All supplies of a wafer station enter at its right rear corner, through this panel. x is from the unit's middle, heights from the floor's top.

- Fill the bay between the rear cover's edge at x 169.8 and the side plate at x 221, under the deck at height 70, level with the frame's rear face.
- Male 25-pin D-sub, upright, centred at x 207.5, height 37, with jack posts 47.04 mm apart.
- Air union with M12 x 1 thread at x 185.5, height 56.
- M4 earth stud at x 185, height 19.5. The panel must connect it to the bare threads in the aluminium floor: two M3, at x 178 and 212, 22 mm inside the rear face.
- Plugging in pushes with 85 N on the D-sub or 50 N on the union.
- A fixed stop under the deck, at x 195.5, stands 2.4 mm inside the rear face.
- The floor is free for 35 mm inward.
- Cleanroom; 150 a year.

The panel has to take plugging forces and carry earth current to the floor. Bare stainless 304 does both without a coating, whereas anodised aluminium would insulate. It is laser-cut, folded once and polished.

The face is 50 x 69.5 mm, with at least 0.5 mm free to side plate, deck and rear cover. A 27 mm foot, folded inward, is held to the floor by two M3 screws, which also complete the earth path.

At 2 mm thick, the face leaves 0.4 mm to the stop, which then backs its free upper edge. Even alone, 85 N on the D-sub stresses the face above the bend to 85 x 33/(50 x 2²/6) = 84 MPa, well below yield. The inside bend radius is 2 mm, one thickness.

The D-sub's opening is 12.4 x 43 mm, and the jack posts' holes run into it as one slot. The union gets a 12.4 mm hole and the earth stud 4.5 mm.

CAD program (OpenSCAD, mm):

```openscad
// Connector panel. The face, with a foot folded back from it.
// The origin lies at the panel's middle, x 195.5 in the unit, on the frame's rear face and the floor's top; y points out to the rear.
// The places listed below are the unit's: x and y from its middle, heights from the base plate's underside, 20 mm below the floor's top.

$fn = 96;

BASE_T = 10;
BODY_Y = 150;
FLOOR_T = 10;
FLOOR_Z = BASE_T + FLOOR_T;
THICK_SHEET = 2;
SEAM = 0.2;
CLEAR_3 = 3.4;
CLEAR_4 = 4.5;
PANEL_X = 195.5;
PANEL_W = 50;
PANEL_H = 69.5;
PANEL_CORNER = 2;
PANEL_FOOT = 27;
PANEL_SCREWS = [[178, 128], [212, 128]];
PLUG_AT = [207.5, 57];
PLUG_CUT = [12.4, 43];
PLUG_POSTS = 47.04;
PLUG_POST_HOLE = 3.1;
AIR_AT = [185.5, 76];
AIR_THREAD = 12;
EARTH_AT = [185, 39.5];

eps = 0.01;

function arc(centre, r, from, to, steps = $fn / 4) =
    [for (i = [0 : steps]) let (a = from + (to - from) * i / steps)
        centre + r * [cos(a), sin(a)]];

// A bent sheet's section: the outer corner at the origin, the legs along -x and +y.
module angle_section(leg_x, leg_y, thick) {
    bend = [-2 * thick, 2 * thick];
    polygon(concat(
        [[-leg_x, 0]],
        arc(bend, 2 * thick, -90, 0),
        [[0, leg_y], [-thick, leg_y]],
        arc(bend, thick, 0, -90),
        [[-leg_x, thick]]
    ));
}

// Cuts an outline, drawn in x and z, through the face.
module through_face() {
    translate([0, eps, 0])
        rotate([90, 0, 0])
            linear_extrude(THICK_SHEET + 2 * eps)
                children();
}

module top_corner() {
    translate([PANEL_W / 2, PANEL_H])
        polygon([
            [-PANEL_CORNER - eps, eps],
            [eps, -PANEL_CORNER - eps],
            [eps, eps]
        ]);
}

module plug_cutout() {
    square(PLUG_CUT, center = true);
    // the posts' holes are open to the cut-out
    hull()
        for (side = [-1, 1])
            translate([0, side * PLUG_POSTS / 2])
                circle(d = PLUG_POST_HOLE);
}

difference() {
    rotate([90, 0, 90])
        linear_extrude(PANEL_W, center = true)
            angle_section(PANEL_FOOT, PANEL_H, THICK_SHEET);

    through_face() {
        top_corner();
        mirror([1, 0]) top_corner();

        translate(PLUG_AT - [PANEL_X, FLOOR_Z])
            plug_cutout();

        translate(AIR_AT - [PANEL_X, FLOOR_Z])
            circle(d = AIR_THREAD + 2 * SEAM);
        translate(EARTH_AT - [PANEL_X, FLOOR_Z])
            circle(d = CLEAR_4);
    }

    for (at = PANEL_SCREWS)
        translate([at[0] - PANEL_X, at[1] - BODY_Y, -eps])
            cylinder(d = CLEAR_3, h = THICK_SHEET + 2 * eps);
}
```
